This is the last tilting link of an enclosed industrial arm (7 kg payload, dusty halls, 1,000 a year): it swings ±120° in a 70 mm wide fork whose root lies 57 mm behind the tilt axis, and holds the motor that turns the tool. From the crossing of the two axes, with x along the tilt axis and z away from the tool, it bolts to a reducer output at x = 30 (46 across, eight M4 on a 22 circle, 4 mm dowel at radius 18, housing 56) and to a hollow trunnion at x = −34 (30 spigot, four M3 on 36.5). The tool's motor is 40 mm square and 82 long (the last 20 mm are 36 round), from z = −41.5 upwards, on a round adapter 62 across and 6 thick; a reducer on that is held by eight M3 on a 54 circle, in pairs 13° either side of x and y, and the motor's leads leave through the trunnion. Peak tilting torque is 43 N m. For zeroing, a 5 mm gauge pin comes through the trunnion's cheek into this link at y = 0, z = 34, with the link tilted to 90°; for the tool's axis a gauge key lies in a 4 mm notch in the rim at the tool's end, 22° from x toward −y.

A closed shell round a motor, with openings on two sides, calls for a core. I cast it in A356 round a sand core, treat it to T6 and mill it from three sides.

Across its hubs it is 68 mm wide, which leaves 1 mm to each cheek. A 43 mm square room gives the motor 1.5 mm all round; past z = 24.5 a 39 mm round one does the same for its end, up to z = 42. The crown closes it at z = 47, well short of the fork's root. A channel 6 mm wide and 4.5 mm deep in the room's wall takes the leads to the trunnion's opening.

The M4 heads are sunk 4.5 mm into the room's wall, clear of the motor, with 4 mm of metal under them. At 4 kN each and a friction of 0.15 they pass 8 × 4 × 0.15 × 11 = 53 N m, against a peak of 43.

The nose at z = −47.5 has a 62 mm seat, 6 mm deep, which centres the adapter.

The model, in build123d:

```python
"""Wrist body."""

import math
from collections import namedtuple
from build123d import *

STOCK = 1.5  # left on castings for machining
PRINT = 20  # length of core prints
LEAD = 0.5  # lead-in chamfers
PLAY = 0.04  # comes off pilots and running shafts
PITCH = {3: 0.5, 4: 0.7, 5: 0.8, 6: 1.0, 8: 1.25}
CLEAR = {3: 3.4, 4: 4.5, 5: 5.5, 6: 6.6, 8: 9.0}
HEAD = {3: 5.5, 4: 7.0, 5: 8.5, 6: 10.0, 8: 13.0}
Ring = namedtuple("Ring", "circle count screw")
Reducer = namedtuple("Reducer", "kind size ratio flange thick bolts body length proud out out_bolts dowel pilot cap shaft shaft_end key bore front")
REDUCER = {
    "waist": Reducer("hat", 32, 100, 167, 28, Ring(158, 12, 5), 122, 17, 4, 110, Ring(54, 12, 6), (5, 45), 110, 14, 45, 62, 5, 36, True),
    "shoulder": Reducer("cup", 32, 120, 138, 12, Ring(125, 12, 6), 113, 45, 4, 80, Ring(46, 10, 8), (5, 33), 100, 3, 19, 34, 6, 0, False),
    "elbow": Reducer("cup", 25, 100, 107, 9, Ring(96, 8, 5), 86, 32, 4, 63, Ring(40, 8, 6), (4, 26), 67, 2, 14, 24, 5, 0, False),
    "roll": Reducer("hat", 20, 50, 90, 21, Ring(84, 12, 3), 78, 17, 4, 70, Ring(42, 8, 4), (4, 30), 70, 9, 30, 46, 3, 21, True),
    "bend": Reducer("flat", 20, 80, 70, 7, Ring(62, 8, 3), 56, 21, 2.5, 46, Ring(22, 8, 4), (4, 18), 48, 2, 8, 19, 3, 0, False),
    "flange": Reducer("flat", 17, 50, 62, 20.5, Ring(54, 8, 3), 48, 4, 1, 40, Ring(30, 4, 4), (5, 15.75), 38, 2, 8, 0, 3, 0, True),
}
DOWEL_LENGTH, DOWEL_SUNK = 8, 4
Fork = namedtuple("Fork", "gap hub seat seam near wall opening lip seal collar bearing circlip bolts bore")
FORK = {
    "shoulder": Fork(65, 63.5, 78, 90, 108, 21, 60, 2.5, 7, 85, (80, 100, 10), (78.6, 2, 2.2, 3.4), Ring(68, 6, 4), 36),
    "elbow": Fork(59, 57.5, 68, 77, 77, 28, 51, 2, 5, 75, (70, 90, 10), (68.7, 1.5, 1.6, 2.4), Ring(59, 4, 4), 44),
    "bend": Fork(35, 34, 51, 58, 48, 26, 30, 1.5, 4, 48, (45, 58, 7), (44, 1.5, 1.6, 2.5), Ring(36.5, 4, 3), 25),
}
ZERO_PIN = 5
ZERO_NOTCH = (4, 5)
ZERO_AT = {"shoulder": (0, 55), "elbow": (50.5, 0), "bend": (0, 34)}  # y and z from the axis
NOTCH_RADIUS = {"waist": (91.5, 86.5), "roll": (51.5, 49.5), "flange": (34.5, 20.5)}  # on the fixed and on the turning side
FLANGE_NOTCH = 22  # degrees from the x axis, toward -y


def row(at, width, depth, side, full=0.55):
    """A section that is symmetric both ways, by its half sizes."""
    return (at, -width, width, -depth, depth, side, side, full)


WRIST_NOSE, ADAPTER = 47.5, 6
WRIST_ROWS = [row(-WRIST_NOSE - STOCK, 34, 33.5, 33), row(-28, 36, 33.5, 32, 0.6), row(0, 39, 33.5, 28, 0.66), row(24, 36, 33, 26, 0.68), row(38.5, 30, 29, 24, 0.64), row(48.5, 19, 19, 17, 0.58)]
WRIST_TOP, WRIST_CROWN = 47, 90
WRIST_HUB, WRIST_ROOM, WRIST_ROOM_END = 62, (43, 24.5), (39, 42)
WRIST_CHANNEL = (4.5, 6, 28)  # for the motor's leads: depth, width, end
FLANGE_PAIR = 16.5


def side(x, y=0, z=0, way=None):
    """A plane that looks to one side of the arm; its y is the link's z."""
    way = way or math.copysign(1, x)
    return Plane((x, y, z), x_dir=(0, way, 0), z_dir=(way, 0, 0))


def level(z, y=0, way=1):
    """A plane that looks up or down."""
    return Plane((0, y, z), x_dir=(way, 0, 0), z_dir=(0, 0, way))


def shifted(plane, x, y, z=0):
    return Plane(plane.from_local_coords((x, y, z)), x_dir=plane.x_dir, z_dir=plane.z_dir)


def polar(radius, degrees):
    return (radius * math.cos(math.radians(degrees)), radius * math.sin(math.radians(degrees)))


def ring(bolts):
    """Evenly spaced holes that straddle the x axis."""
    return [polar(bolts.circle / 2, (k + 0.5) * 360 / bolts.count) for k in range(bolts.count)]


def rod(d, z0, z1, plane=Plane.XY, at=(0, 0)):
    return Solid.make_cylinder(d / 2, z1 - z0, shifted(plane, *at, z0))


def cone(d0, d1, z0, z1, plane=Plane.XY, at=(0, 0)):
    return Solid.make_cone(d0 / 2, d1 / 2, z1 - z0, shifted(plane, *at, z0))


def slab(width, height, z0, z1, plane=Plane.XY, corner=0, at=(0, 0)):
    face = Face.make_rect(width, height)
    face = face.fillet_2d(corner, face.vertices()) if corner else face
    return Solid.extrude(shifted(plane, *at, z0) * face, plane.z_dir * (z1 - z0))


def spun(points, plane=Plane.XY):
    """The solid that an outline of (radius, z) sweeps about the plane's normal."""
    face = Face(Wire.make_polygon([plane.from_local_coords((r, 0, z)) for r, z in points]))
    return Solid.revolve(face, 360, Axis(plane.origin, plane.z_dir))


def outline(plane, at, u0, u1, v0, v1, side0, side1, full):
    """A link's section: flat at both ends of v, rounded at both ends of u. Here u runs along y, so the flats face the cheeks."""
    v, half = (v0 + v1) / 2, (v1 - v0) / 2

    def quarter(u, inward, up):
        spots = [(u, v), (u, v + up * full * half), (u + inward * (1 - full), v + up * half), (u + inward, v + up * half)]
        return [plane.from_local_coords((*spot, at)) for spot in spots]

    a, b, c, d = quarter(u1, -side1, 1), quarter(u0, side0, 1)[::-1], quarter(u0, side0, -1), quarter(u1, -side1, -1)[::-1]
    return Wire([Edge.make_bezier(*a), Edge.make_line(a[3], b[0]), Edge.make_bezier(*b), Edge.make_bezier(*c), Edge.make_line(c[3], d[0]), Edge.make_bezier(*d)])


def even(rows, step):
    """Rows at even steps, on curves that pass through the given ones and never overshoot them."""
    steps = [math.hypot(b[0] - a[0], max(abs(v - u) for u, v in zip(a[1:5], b[1:5]))) for a, b in zip(rows, rows[1:])]
    rates = [[(v - u) / h for u, v in zip(a, b)] for a, b, h in zip(rows, rows[1:], steps)]
    slopes = [rates[0], *([2 * p * q / (p + q) if p * q > 0 else 0 for p, q in zip(a, b)] for a, b in zip(rates, rates[1:])), rates[-1]]
    out, count = [], min(max(round(sum(steps) / step), 12), 32)
    for i in range(count):
        s, k = i * sum(steps) / (count - 1), 0
        while k < len(steps) - 1 and s > steps[k]:
            s, k = s - steps[k], k + 1
        t, h = s / steps[k], steps[k]
        out.append([(1 + 2 * t) * (1 - t) ** 2 * a + t * (1 - t) ** 2 * h * p + t * t * (3 - 2 * t) * b + t * t * (t - 1) * h * q
                    for a, b, p, q in zip(rows[k], rows[k + 1], slopes[k], slopes[k + 1])])
    return out


def inset(rows, wall):
    """The rows of the room behind a wall."""
    out = []
    for k, r in enumerate(rows):
        a, b = rows[max(k - 1, 0)], rows[min(k + 1, len(rows) - 1)]
        edges = [r[i] + wall * math.hypot(1, (b[i] - a[i]) / (b[0] - a[0])) * (1 if i % 2 else -1) for i in range(1, 5)]
        out.append((r[0], *edges, r[5] - edges[0] + r[1], r[6] + edges[1] - r[2], r[7]))
    return out


def body(rows, plane=Plane.XY, wall=0, knuckle=False, step=13):
    """A smooth solid through rows; a knuckle closes its far end round the next axis."""
    rows = inset(even(rows, step), wall)
    sections = [outline(plane, *r) for r in rows]
    solid = Solid.make_loft(sections)
    if not knuckle:
        return solid
    axis = Axis(plane.from_local_coords((0, (rows[-1][3] + rows[-1][4]) / 2, rows[-1][0])), plane.x_dir)
    rim = [edge for edge in sections[-1].edges() if (edge.center() - axis.position).dot(plane.y_dir) > 0]
    faces = solid.faces().sort_by(Axis(plane.origin, plane.z_dir))[:-1]
    return Solid(Shell([*faces, *(Face.revolve(edge, 180, axis) for edge in rim)]))


Cut = namedtuple("Cut", "kind plane size depth spots inner through fit", defaults=(0, ((0, 0),), 0, False, False))


def cutters(cut):
    """What a feature takes away."""
    plane, size, depth = cut.plane, cut.size, cut.depth
    if cut.kind == "face":
        return [slab(*size, 0, 2 * STOCK, plane)] if isinstance(size, tuple) else [rod(size, 0, 2 * STOCK, plane)]
    if cut.kind == "pocket":
        return [slab(*size[:2], -depth, STOCK, plane, size[2])]
    if cut.kind == "spigot":
        r, wide = size / 2, cut.inner / 2
        return [spun([(r - LEAD, 0), (r, -LEAD), (r, -depth), (wide, -depth), (wide, 0)], plane)]
    if cut.kind == "back":
        return [rod(size, -depth - 2 * STOCK, -depth, plane)]
    if cut.kind == "notch":
        return [rod(size, -depth, STOCK, plane) + slab(cut.inner, size, -depth, STOCK, plane, at=(cut.inner / 2, 0))]
    if cut.kind == "slot":
        return [slab(cut.inner, size, -depth, 0, plane, at=(x, y)) + [rod(size, -depth, 0, plane, (x + end * cut.inner / 2, y)) for end in (-1, 1)] for x, y in cut.spots]
    if cut.kind == "spot":
        return [rod(size, 0, depth, plane, at) for at in cut.spots]
    r = size / 2
    if cut.kind == "seat" and cut.fit:
        wall = [(r + LEAD, 0), (r, -LEAD), (r, -depth), (0, -depth)]
    elif cut.kind == "tap" and not cut.through:
        core, floor = r - PITCH[size] / 2, -depth - 2 * PITCH[size]
        wall = [(r, 0), (r, -depth), (core, -depth), (core, floor), (0, floor - 0.6 * core)]
    else:
        wall = [(r, 0), (r, -depth), (0, -depth)]
    return [spun([(0, 0), *wall], shifted(plane, *at)) for at in cut.spots]


def machined(cuts):
    """Cuts the features out of the part that is being built."""
    for kinds in (("face", "back"), ("seat", "pocket", "spigot"), ("spot", "notch"), ("drill", "tap"), ("ream", "slot")):
        if tools := [tool for cut in cuts.values() if cut.kind in kinds for tool in cutters(cut)]:
            add(tools, mode=Mode.SUBTRACT, clean=False)


def cored(cuts):
    """The cores of the seats, smaller by the stock."""
    seats = [cut for cut in cuts.values() if cut.kind == "seat"]
    return [rod(c.size - 2 * STOCK, -c.depth + (-2 * STOCK if c.through else STOCK), 2 * STOCK, c.plane) for c in seats]


def flange_holes(joint):
    """The wrist's reducer is screwed in pairs beside the flats of its motor."""
    bolts = REDUCER[joint].bolts
    return [polar(bolts.circle / 2, a + b) for a in range(0, 360, 90) for b in (-13, 13)] if joint == "flange" else ring(bolts)


def output_holes(joint):
    """Screw holes in a reducer's output: evenly spaced, but in two opposite pairs on the tool's own reducer."""
    bolts = REDUCER[joint].out_bolts
    return [polar(bolts.circle / 2, a + b) for a in (90, 270) for b in (-FLANGE_PAIR, FLANGE_PAIR)] if joint == "flange" else ring(bolts)


def output_cuts(joint, face, wall, slot=0):
    """Pilot, dowel and screw holes where a link lies on a reducer's output."""
    r = REDUCER[joint]
    kind, width = ("slot", r.dowel[0] + PLAY) if slot else ("ream", r.dowel[0])
    return {
        "output pilot": Cut("seat", face.offset(r.proud - 1), r.out, r.proud - 1, fit=True),
        "output screws": Cut("drill", face, CLEAR[r.out_bolts.screw], wall + STOCK, output_holes(joint), through=True),
        "output dowel": Cut(kind, face, width, DOWEL_LENGTH - DOWEL_SUNK + 0.5, [(r.dowel[1], 0)], inner=slot),
    }


def zero_notch(face, outward, radius):
    return Cut("notch", Plane(face.origin + Vector(outward) * radius, x_dir=outward, z_dir=face.z_dir), *ZERO_NOTCH, inner=10)


def zero_seat(joint, x, y=0, z=0):
    return side(-x, y + ZERO_AT[joint][0], z + ZERO_AT[joint][1])


def hub_cuts(joint, near_wall, sunk=1):
    """The link inside a fork: the reducer's output on the far side, the trunnion on the near side."""
    f, r = FORK[joint], REDUCER[joint]
    out = f.seat - r.length
    return {
        "reducer room": Cut("seat", side(f.hub), r.body + 2, f.hub - out - r.proud + 1, inner=r.out),
        **output_cuts(joint, side(out), out - f.wall),
        "trunnion pilot": Cut("seat", side(-f.hub), f.opening, near_wall, through=True, fit=True),
        "trunnion threads": Cut("tap", side(-f.hub), f.bolts.screw, near_wall, ring(f.bolts), through=True),
        "zero pin hole": Cut("ream", zero_seat(joint, f.hub), ZERO_PIN, ZERO_PIN),
        "faces under the output screws": Cut("spot", side(f.wall, way=-1), HEAD[r.out_bolts.screw] + 0.5, sunk + 1, output_holes(joint)),
    }


F2, F3, F5 = FORK.values()
R1, R2, R3, R4, R5, R6 = REDUCER.values()
WRIST_CUTS = {
    "far hub": Cut("face", side(F5.hub), WRIST_HUB + 4, inner=R5.body),
    "near hub": Cut("face", side(-F5.hub), WRIST_HUB + 22, inner=F5.opening),
    **hub_cuts("bend", F5.hub - WRIST_ROOM[0] / 2, F5.wall - WRIST_ROOM[0] / 2),
    "nose": Cut("face", level(-WRIST_NOSE, 0, -1), 72, inner=R6.flange),
    "zero notch": zero_notch(level(-WRIST_NOSE, 0, -1), (*polar(1, -FLANGE_NOTCH), 0), NOTCH_RADIUS["flange"][0]),
    "adapter seat": Cut("seat", level(-WRIST_NOSE, 0, -1), R6.flange, ADAPTER, inner=WRIST_ROOM[0], fit=True),
    "reducer threads": Cut("tap", level(ADAPTER - WRIST_NOSE, 0, -1), R6.bolts.screw, 8, flange_holes("flange")),
}
Casting = namedtuple("Casting", "outer core prints")  # what the die forms; the sand core; those parts of it that lie in the die
DRAFT = 1.5


def hubs(d, fork):
    """Both hubs of a link that turns in a fork, with their draft."""
    end = fork.hub + STOCK
    return spun([(0, -end), (d / 2, -end), (d / 2 + end * math.tan(math.radians(DRAFT)), 0), (d / 2, end), (0, end)], Plane.YZ)


def zero_boss(joint, height):
    """An ear on a link's near hub, for the zero pin."""
    return cone(12 + 2 * height * math.tan(math.radians(2 * DRAFT)), 12, STOCK - height, STOCK, zero_seat(joint, FORK[joint].hub))


def wrist_body_casting():
    with BuildPart() as outer:
        add(body(WRIST_ROWS, Plane.XY.rotated((0, 0, 90))), clean=False)
        with Locations((0, 0, WRIST_TOP - WRIST_CROWN)):
            Sphere(WRIST_CROWN, rotation=(0, 90, 0), mode=Mode.INTERSECT)
        add(hubs(WRIST_HUB, F5), clean=False)
        add(zero_boss("bend", 14), clean=False)
    prints = [rod(76, STOCK, PRINT, WRIST_CUTS["nose"].plane), rod(F5.opening - 2 * STOCK, 0, PRINT, side(-F5.hub)), rod(R5.body + 2 - 2 * STOCK, 0, PRINT, side(F5.hub))]
    with BuildPart() as core:
        add(slab(WRIST_ROOM[0], WRIST_ROOM[0], -WRIST_NOSE, WRIST_ROOM[1], corner=6))
        add(rod(WRIST_ROOM_END[0], 0, WRIST_ROOM_END[1]))
        add(slab(4 * WRIST_CHANNEL[0], WRIST_CHANNEL[1], -WRIST_NOSE, WRIST_CHANNEL[2], corner=1.2, at=(WRIST_CHANNEL[0] - WRIST_ROOM[0] / 2, 0)))
        add([*cored(WRIST_CUTS), *prints])
    return Casting(outer.part, core.part, prints)


casting = wrist_body_casting()
cuts = WRIST_CUTS

with BuildPart() as link:
    add(casting.outer, clean=False)
    add(casting.core, mode=Mode.SUBTRACT, clean=False)
    machined(cuts)

result = link.part
```
